- Job: close a sealed battery cell, guide its two posts and take their bolt torque.
- Datum: centre of the top face, z up. Outline 145 x 241 mm.
- Case: shoulder at z = -25; tongue 2.4 to 2.7 mm thick, its outside 3.3 mm in from the edge, top at -5.3.
- Colour rings, 53.6 mm across and 2 mm thick, lie round the posts from z = -0.7 up.
- Posts at y = ±69, up to 33.5 mm across. Their rubber seals, 51.8 mm across unsqueezed, start at z = -21.7 to -11.2; the one at -69 rises 10.5 mm.
- Cast straps, z = -47.5 to -36.5, with slots 3.6 x 22.5 mm (long in y) at x = ±60 (y = -69) and ±50 (y = 69). Torque 20 N m each; the first strap rises 10.5 mm.
- Separators, top at -54.5, must stay down. Between them, 9 mm plate bars at x = ±10, ±30, ±50 rise to -50.5.
- Valve: M30 x 2 at the centre, 38 mm flange.
- 23 kPa, acid, -20 to +50 °C; 20,000 a year.

The lid has to let one post climb while it stops both from turning. Each post gets a 50 mm well, 23 mm deep, so the seal's beads are squeezed by up to 0.9 mm and stay in the bore through the rise.

Torque goes into two blades per post, 2.6 x 22 mm at the tip, that reach into the strap slots. At 100 mm spacing each takes 200 N. Gussets widen them to 70 mm at the deck, and the stress is 17 MPa where the gusset starts. The uneven spacing lets the lid fit one way only.

Two braces end 0.7 mm over the separators. Notches 11 mm wide and 6.3 mm deep leave 3 mm over the risen plate bars.

Rigid PVC is injection moulded, with a 5 mm deck, a 3 mm skirt and an inner lip that makes the glue groove. The threaded neck needs an unscrewing core. Raised plus and minus signs mark the posts.

CAD program (CadQuery, mm):

```python
"""Lid."""

import cadquery as cq
from math import radians, tan

WIDTH, LENGTH, HEIGHT = 145, 241, 422
CORNER_R, EDGE_R = 5, 2
LID_H = 25
CASE_DRAFT = 0.5  # the walls lean to leave the mould
DRAFT = 1
WALL, FLOOR, DECK, SKIRT, INSIDE_R = 6, 6, 5, 3, 3
GLUE_GAP, GROOVE_DEPTH = 0.3, 6
BED_H = 1.5
BED_Z = FLOOR + BED_H
POST_Y = 69
RIM_D, RIM_H = 61, 1.5
WELL_D, WELL_DEPTH, POST_HOLE_D, BOSS_WALL = 50, 23, 34, 3
NECK_D, NECK_H, NECK_FOOT_D, NECK_FOOT_H = 38, 14, 41, 4.5
SIGN_X, SIGN_L, SIGN_W, SIGN_H, DIMPLE_D = 36, 9, 1.2, 0.4, 2.4
RING_D = 54
RING_SEAT = -0.7
TANG_XS = (60, 50)  # positive, negative: the lid fits one way only
TANG_W = 22
TANG_T = 2.6
TANG_ROOT = 70
TANG_TIP = -46
BRACE_Y, BRACE_PLAY = 28, 0.7
BRACE_NOTCH_PLAY, BRACE_NOTCH_R = 1, 1.5
GROWTH = 10.5  # the post rises so far as the positive plates grow by 3%
PLUG_D = 30
NECK_THREAD_L = 12
POSITIVES = 6
TUBE_D = 9
TUBE_L = 342
BAR_H = 6
TOP_BAR_H = 5.5
NEGATIVE_T = 4.2
SEPARATOR_T = 3.4
STRAP_GAP = 3
COMB_ROOM = 7  # the jig's steel comb lies between separators and straps while the lugs are burned
PLATE_PITCH = NEGATIVE_T + TUBE_D + 2 * SEPARATOR_T
TUBE_TOP = BAR_H + TUBE_L
PLATE_TOP = TUBE_TOP + TOP_BAR_H
STRAP_Z = PLATE_TOP + GROWTH + STRAP_GAP
SEPARATOR_H = STRAP_Z - COMB_ROOM


def row(count, pitch):
    return [(i - (count - 1) / 2) * pitch for i in range(count)]


POSITIVE_XS = row(POSITIVES, PLATE_PITCH)
POST_YS = (-POST_Y, POST_Y)  # positive, negative


def lean(height, angle=DRAFT):
    return height * tan(radians(angle))


def cone(d, z0, z1, angle=DRAFT):
    """A boss or bore that is d across at z0 and narrows toward z1."""
    return (
        cq.Workplane("XZ")
        .polyline([(0, z0), (d / 2, z0), (d / 2 - lean(abs(z1 - z0), angle), z1), (0, z1)])
        .close()
        .revolve(360, (0, 0, 0), (0, 1, 0))
    )


def case_block(inset, z0, z1, angle):
    """The case's outline, set in by inset at z0, narrowing toward z1."""
    step = inset + lean(abs(z1 - z0), angle)
    return (
        cq.Workplane("XY", origin=(0, 0, z0))
        .rect(WIDTH - 2 * inset, LENGTH - 2 * inset)
        .workplane(offset=z1 - z0)
        .rect(WIDTH - 2 * step, LENGTH - 2 * step)
        .loft(ruled=True)
        .edges(">>Z[1]")
        .fillet(max(CORNER_R - inset, INSIDE_R))
    )


def tang():
    """A gusseted blade under the lid: it slides in a slot of the strap, and a pair takes the bolt's torque."""
    blade = cq.Workplane("XY")
    for z, width in ((TANG_TIP, TANG_W), (-LID_H, TANG_W), (-DECK, TANG_ROOT)):
        draft = 2 * lean(z - TANG_TIP, CASE_DRAFT)
        blade = blade.workplane(offset=z - blade.plane.origin.z).rect(TANG_T + draft, width + draft)
    return blade.loft(ruled=True).edges("<Z").chamfer(0.8)


brace_foot = BED_Z + SEPARATOR_H + BRACE_PLAY - HEIGHT
boss = (
    cone(RIM_D, 0, RIM_H)
    .edges(">Z")
    .fillet(1.2)
    .union(cone(WELL_D + 2 * BOSS_WALL, -LID_H, -DECK, -DRAFT))
)
well = (
    cone(RING_D, RING_SEAT, RIM_H, -DRAFT)
    .union(cone(RING_D + 0.8, RIM_H, RIM_H - 0.4, 45))
    .union(cone(WELL_D, -WELL_DEPTH, RING_SEAT, -CASE_DRAFT))
    .union(cone(WELL_D + 2, RING_SEAT, RING_SEAT - 2, 30))  # lead-in for the seal
    .union(cone(POST_HOLE_D, -LID_H, -WELL_DEPTH, -DRAFT))
)

lid = case_block(0, -LID_H, 0, CASE_DRAFT).edges(">Z").fillet(EDGE_R)
lid = lid.cut(case_block(SKIRT, -LID_H, -DECK, CASE_DRAFT))
# Inner lip of the glue groove
lid = lid.union(case_block(WALL + GLUE_GAP, -DECK, -DECK - GROOVE_DEPTH, 2 * DRAFT))
lid = lid.cut(case_block(WALL + SKIRT, -DECK - GROOVE_DEPTH, -DECK, DRAFT))
# Valve neck
lid = (
    lid.union(cone(NECK_FOOT_D, 0, NECK_FOOT_H))
    .edges(cq.selectors.BoxSelector((-1, -1, -1), (1, 1, NECK_FOOT_H + 1)))
    .fillet(0.8)
    .union(cone(NECK_D, NECK_H, NECK_FOOT_H, -DRAFT))
    .faces(">Z")
    .workplane(origin=(0, 0, 0))
    .hole(PLUG_D)
    .cut(cone(NECK_FOOT_D - 2 * BOSS_WALL, -DECK, NECK_H - NECK_THREAD_L, 10))
)
for y in POST_YS:
    lid = lid.union(boss.translate((0, y, 0))).cut(well.translate((0, y, 0)))
for x, y in zip(TANG_XS, POST_YS):
    for side in (-1, 1):
        lid = lid.union(tang().translate((side * x, y, 0)))

# Two braces stiffen the deck and keep the separators from rising or tilting
brace_h = -DECK - brace_foot
brace_draft = 2 * lean(brace_h, CASE_DRAFT)
brace = (
    cq.Workplane("XY", origin=(0, 0, brace_foot))
    .rect(POSITIVES * PLATE_PITCH, TANG_T)
    .workplane(offset=brace_h)
    .rect(POSITIVES * PLATE_PITCH + brace_draft, TANG_T + brace_draft)
    .loft(ruled=True)
)
for y in (-BRACE_Y, BRACE_Y):
    lid = lid.union(brace.translate((0, y, 0)))

# Notches up to the straps' level let the positive plates grow; the teeth stand over the separators
notch_h = COMB_ROOM - BRACE_PLAY
notch_profile = (
    cq.Sketch()
    .trapezoid(TUBE_D + 2 * BRACE_NOTCH_PLAY, notch_h, 90 - DRAFT)
    .vertices(">Y")
    .fillet(BRACE_NOTCH_R)
)
notch = (
    cq.Workplane("XZ", origin=(0, 0, brace_foot + notch_h / 2))
    .placeSketch(notch_profile)
    .extrude(BRACE_Y + TANG_T, both=True)
)
for x in POSITIVE_XS:
    lid = lid.cut(notch.translate((x, 0, 0)))

# Polarity signs and dimple
signs = (
    cq.Workplane("XY")
    .pushPoints([(-SIGN_X, y) for y in POST_YS])
    .rect(SIGN_W, SIGN_L)
    .extrude(SIGN_H)
    .moveTo(-SIGN_X, -POST_Y)
    .rect(SIGN_L, SIGN_W)
    .extrude(SIGN_H)
)
dimple = cq.Workplane("XY").moveTo(SIGN_X, POST_Y).circle(DIMPLE_D / 2).extrude(-1)
lid = lid.union(signs).cut(dimple)

result = lid
```
